The belt in our roundness tester's arm is tightened from outside, with the arm closed. A setter turns an M4 hexagon screw, 35 mm long, whose tip pushes a steel sleeve along a slot in the arm's side plate. The part wanted here holds that screw.

It stands on the plate's outer face, which is flat and 6 mm thick. The sleeve is 12 mm in diameter and 10 mm high, and stands on the same face. Its centre travels 20 mm, from 7 to 27 mm in front of the holder's front face, on the screw's line. The screw must meet the sleeve at mid-height. A locknut, 7 mm across flats and 3.2 mm thick, goes on the screw behind the holder and must turn freely above the plate.

The belt pushes back with up to 33 N. Hands pass close by, and there is copper dust and light oil. 60 a year.

This is a nut that stands still: a small block with one thread along it and two screws down into the plate. The load is only 33 N, so handling and tool room decide the sizes. It is milled from 6061 bar and anodised.

- **Height:** 10 mm, like the sleeve, with the thread 5 mm above the plate. The screw then pushes at the sleeve's mid-height, and the locknut, about 8 mm across its corners, turns clear of the plate.
- **Length:** 10 mm along the screw gives 14 turns of M4 thread, plenty for aluminium that is adjusted now and then. The 35 mm screw, though, is too short to count on for the full 20 mm of travel. At the far end it needs 21 mm in front of the block, 10 mm in it and 3.2 mm for the locknut, which leaves 0.8 mm under its head, where up to 2.1 mm may lack full thread. The locknut can then jam up to 1.3 mm short of the end, so a 40 mm screw must be fitted; the block stays as it is.
- **Width:** 24 mm. The two M4 fixing screws stand 7.5 mm to either side, which leaves 3.25 mm of metal between their holes and the thread.
- **Edges:** the four upright ones are chamfered by 1 mm, as hands pass here.

The model, in OpenSCAD:

```openscad
// Jack block. Stands on the outside of the arm plate, so that the belt is tensioned with the arm closed up.
// Origin on the plate, under the block's middle; x points forward to the sleeve, so the front face is at x = 5.

$fn = 96;

eps = 0.01;
clearance_4 = 4.5;
edge = 1;
tension_sleeve = [4.3, 12, 10];  // bore, outside, height; the screw in this block pushes it
jack_block = [10, 24, tension_sleeve[2]];
jack_holes = [for (s = [-1, 1]) [0, s * 7.5]];

length = jack_block[0];
height = jack_block[2];

module chamfered_rectangle(size, c) {
    x = size[0] / 2;
    y = size[1] / 2;
    polygon([
        [x, c - y], [x, y - c], [x - c, y], [c - x, y],
        [-x, y - c], [-x, c - y], [c - x, -y], [x - c, -y]
    ]);
}

difference() {
    linear_extrude(height)
        chamfered_rectangle(jack_block, edge);

    for (p = jack_holes)
        translate([p[0], p[1], -eps])
            cylinder(d = clearance_4, h = height + 2 * eps);

    translate([0, 0, height / 2])
        rotate([0, 90, 0])
            cylinder(d = 4, h = length + 2 * eps, center = true);
}
```
